We need a degree scale on the front of a robot's base, so that a fitter can see how far the first axis stands from zero.

- It lies on an iron drum of 299 mm radius, whose skin leans inward by 1.2° toward the top.
- The drum has five M5 threads on one level, at 0°, ±14.5° and ±17° from straight ahead. The drum's top edge starts to round off 18 mm above that level.
- A zero bush, 28 mm across, sits on the scale's face at 0° and shares the middle screw.
- Marks are needed every 2° from 4° to 10° on each side, above the screws.

The place gets knocks, coolant and cleaning. No load otherwise. 400 a year.

Coolant and scrubbing would wear off a printed or painted scale, so the marks are engraved in stainless steel 304. One laser program engraves the ticks and cuts the strip while it is flat. The strip is then rolled to 299 mm inside radius and tumbled, because hands touch its edges.

It is 4 mm thick and 30 high. That backs the 28 mm bush with 1 mm to spare above and below, and ends 15 mm above the screws, clear of the drum's rounded edge. It spans 40°, so about 16 mm of metal lie beyond the centres of the outer holes. The holes are 5.5 mm, for M5.

The eight ticks are 0.3 mm wide, 0.3 deep and 10 long. They start 4 mm above the screws' level. The bush covers about 2.6° each way, so the first tick, at 4°, stays in view.

The part in CadQuery (millimetres):

```python
"""Scale plate, as it lies on the base: Z is the first axis, X points straight ahead, and z = 0 is the floor, 163 below the screws' level."""

import math
import cadquery as cq

CLEARANCE = {3: 3.4, 4: 4.5, 5: 5.5, 6: 6.6, 8: 9, 10: 11, 12: 13.5, 16: 17.5}
CENTRE = (0, 0)


def polar(radius, angle, centre=CENTRE):
    return centre[0] + radius * math.cos(math.radians(angle)), centre[1] + radius * math.sin(math.radians(angle))


SCALE_R, SCALE_T, SCALE_Z, SCALE_HEIGHT, SCALE_ARC = 299, 4, 163, 30, 40
SCALE_SCREWS = (-17, -14.5, 0, 14.5, 17)
SCALE_TICKS, TICK_SPAN = (-10, -8, -6, -4, 4, 6, 8, 10), (4, 14)


def on_drum(angle, radius=SCALE_R):
    """The plane that looks out of the drum at the height of the scale."""
    return cq.Plane(origin=(*polar(radius, angle), SCALE_Z), xDir=(0, 0, 1), normal=(*polar(1, angle), 0))


part = (
    cq.Workplane("XZ")
    .moveTo(SCALE_R + SCALE_T / 2, SCALE_Z)
    .rect(SCALE_T, SCALE_HEIGHT)
    .revolve(SCALE_ARC, (0, 0, 0), (0, 1, 0))
    .rotate((0, 0, 0), (0, 0, 1), -SCALE_ARC / 2)
)

for angle in SCALE_SCREWS:
    part = part.cut(
        cq.Workplane(on_drum(angle)).circle(CLEARANCE[5] / 2).extrude(3 * SCALE_T / 2, both=True)
    )

for angle in SCALE_TICKS:
    part = part.cut(
        cq.Workplane(on_drum(angle, SCALE_R + SCALE_T))
        .center(sum(TICK_SPAN) / 2, 0)
        .box(TICK_SPAN[1] - TICK_SPAN[0], 0.3, 0.6)
    )

result = part
```
